On the left of a robot's shoulder, a round opening of 62 mm gives access to the screws and the grease plug of the joint's reducer. It needs a removable closure that withstands coolant and 1 m of water. Round the opening is a flat face, 110 mm across, with four M4 threads, 9 deep, on a 77 mm circle; the first lies 8° from the horizontal. The screw heads inside end 4 mm below that face, and a foam seal of 1 mm, as squeezed, lies between. Yearly need: 4,000.

Nothing inside reaches the face, so the closure can be flat: a disc cut by laser from 2 mm 5052 sheet, then painted. A drawn or cast cap would need a tool and gain nothing.

The diameter is 92. That leaves a ring 15 wide round the 62 opening for the seal, and 5.2 mm of metal outside each 4.5 hole, while the disc stays 9 inside the edge of the flat.

Thickness follows from handling rather than load. At 1 m depth, 10 kPa over the 62 opening gives about 3 MPa in the sheet. With 2 mm of sheet and 1 of seal, an M4 × 10 button screw still engages 7 mm. The four holes are equally spaced, so the disc goes on in any of four positions.

The part in CadQuery (millimetres):

```python
"""Shoulder cap."""

import cadquery as cq

PLATE = 2
CAP_D, CAP_CIRCLE, CAP_TURN = 92, 77, 8
CAP_BOLTS = 4
CLEARANCE = 4.5

result = (
    cq.Workplane("XY")
    .circle(CAP_D / 2)
    .polarArray(CAP_CIRCLE / 2, CAP_TURN, 360, CAP_BOLTS)
    .circle(CLEARANCE / 2)
    .extrude(PLATE)
)
```
